- The shaft turns seven sprockets that pull a conveyor belt. A chain wheel at one end drives it, at up to 96 rpm.
- Places are in mm from the frame's middle plane, plus toward the chain.
- Sprockets: 32 long, square bore 30.3, middles at −190.5, −152.4, −114.3, −76.2, 0, 88.9 and 177.8. The one at 0 keeps the belt on its track, with 0.3 play each way. The others follow the belt's changing width, 0.55 each way.
- Bearings 20 x 47 x 14: one from −244 to −230, held endways in its housing; one from 233 to 247, free to slide in its housing.
- Chain wheel: bore 20 with a 6 mm keyway, from 248.6 to 270.6. The chain runs at 267, on a radius of 30.5.
- Covers leave room from −251.5 to 280.
- Worst case: 52 N m, so 1,700 N of chain pull, and 1,060 N of belt pull.
- Food-packing hall, dry and dusty. 200 a year.

Seven sprockets must take torque and still slide, so the shaft stays square between the bearings: 30 mm bar drives their bores without keys. Stainless 303 turns easily and needs no coating, which sliding sprockets would rub off.

With all the belt's pull at mid-span, the square sags 1,060 x 477³ / (48 x 193,000 x 67,500) = 0.2 mm.

Eleven 5 mm cross holes take spring pins that limit each sprocket's play. The four close sprockets share the pins between them. The square's corners are turned down at both ends, to lead the sprockets on.

Each end has a 26 mm collar as the bearing's shoulder, a 20 mm journal and a circlip groove. The chain end runs on to 271 mm, with a keyway 18 long and 3.5 deep.

The most highly stressed section is the 19 mm groove, 20 mm from the chain's line. At worst it sees 1,700 x 20 / 673 = 51 MPa in bending and 52,000 / 1,347 = 39 MPa in torsion, which leaves room for the groove's notch effect.

CAD program (FreeCAD, mm):

```python
"""Drive shaft."""

import math
import FreeCAD as App
import Part
from FreeCAD import Vector

FRAME_W = 470
HALF = FRAME_W / 2
EDGE_BREAK = 0.5
LANE = 6.35
SPROCKET_W = 32
SQUARE_CORNER = 1
DRIVE_LANES = (-30, -24, -18, -12, 0, 14, 28)  # of the sprockets' middles, from the end away from the chain
SQUARE = 30
SHAFT_LEAD_D = 36
SHOULDER_D = 26
JOURNAL_D = 20
SQUARE_HALF, SHAFT_LEAD, STUB, CENTRE_HOLE = HALF - 15, 3, 3.5, 4
PIN_D = 5
FIXED_PLAY, FLOAT_PLAY = 0.3, 0.55  # the middle sprocket keeps the belt on its track; the others float, and follow its width from 0 to 40 C
DRIVE_PINS = sorted({round(lane * LANE + end * ((SPROCKET_W + PIN_D) / 2 + (FLOAT_PLAY if lane else FIXED_PLAY)), 2)
                     for lane in DRIVE_LANES for end in (-1, 1)})  # close neighbours share a pin
CLIP_GROOVE = 19
CLIP_GROOVE_W = 1.3
BEARING_W = 14
KEY_W = 6
KEY_L = 18
KEY_DEPTH = 3.5
PLATE_T = 10
SHIM_T = 1
BEARING_OUT = PLATE_T - SHIM_T
WHEEL_T = 7.2
WHEEL_L = 22
CHAIN_OUT = 32  # the chain's plane, from the frame's face
KEY_OUT = CHAIN_OUT + WHEEL_T / 2 - WHEEL_L / 2
SHAFT_OUT, FLOATING_OUT = 36, (PLATE_T + BEARING_W) / 2


def outline(points):
    corners = [Vector(r, 0, z) for r, z in points]
    return Part.Face(Part.makePolygon(corners + corners[:1]))


def journal(bearing_out, end_out):
    """Radius and length along one end of a shaft; both figures count from the frame's face."""
    shoulder, ring, end = HALF + bearing_out - BEARING_W, HALF + bearing_out, HALF + end_out
    r, floor, wide = JOURNAL_D / 2, CLIP_GROOVE / 2, CLIP_GROOVE_W
    return [(SHAFT_LEAD_D / 2 + SHAFT_LEAD, SQUARE_HALF - SHAFT_LEAD), (SHAFT_LEAD_D / 2, SQUARE_HALF), (SHOULDER_D / 2, SQUARE_HALF), (SHOULDER_D / 2, shoulder), (r, shoulder),
            (r, ring), (floor, ring), (floor, ring + wide), (r, ring + wide), (r, end - EDGE_BREAK), (r - EDGE_BREAK, end),
            (CENTRE_HOLE * math.tan(math.pi / 6), end), (0, end - CENTRE_HOLE)]


def pin_holes(pins):
    """Across a shaft, through the middle of its flats."""
    return [Part.makeCylinder(PIN_D / 2, 2 * SQUARE, Vector(0, -SQUARE, z), Vector(0, 1, 0)) for z in pins]


def square_shaft(inner_end, pins):
    """Along z from the frame's middle plane, with the chain's end, inner_end, at +z."""
    outer_end = [(r, -z) for r, z in reversed(journal(BEARING_OUT, BEARING_OUT + STUB))]
    turned = outline(outer_end + inner_end).revolve(Vector(0, 0, 0), Vector(0, 0, 1), 360)
    bar = Part.makeBox(SQUARE, SQUARE, 2 * FRAME_W, Vector(-SQUARE / 2, -SQUARE / 2, -FRAME_W))
    bar = bar.makeFillet(SQUARE_CORNER, [e for e in bar.Edges if e.Length > FRAME_W])
    return turned.common(bar).cut(pin_holes(pins))


def keyway(z):
    """DIN 6885, in a journal along z, open toward +x."""
    x, r, straight = JOURNAL_D / 2 - KEY_DEPTH, KEY_W / 2, (KEY_L - KEY_W) / 2
    a, b = Vector(x, -r, z - straight), Vector(x, -r, z + straight)
    c, d = Vector(x, r, z + straight), Vector(x, r, z - straight)
    slot = Part.Wire([
        Part.LineSegment(a, b).toShape(),
        Part.Arc(b, Vector(x, 0, z + KEY_L / 2), c).toShape(),
        Part.LineSegment(c, d).toShape(),
        Part.Arc(d, Vector(x, 0, z - KEY_L / 2), a).toShape(),
    ])
    return Part.Face(slot).extrude(Vector(KEY_W, 0, 0))


shaft = square_shaft(journal(FLOATING_OUT, SHAFT_OUT), DRIVE_PINS)
shaft = shaft.cut(keyway(HALF + KEY_OUT))

result = shaft
Part.show(result)
```
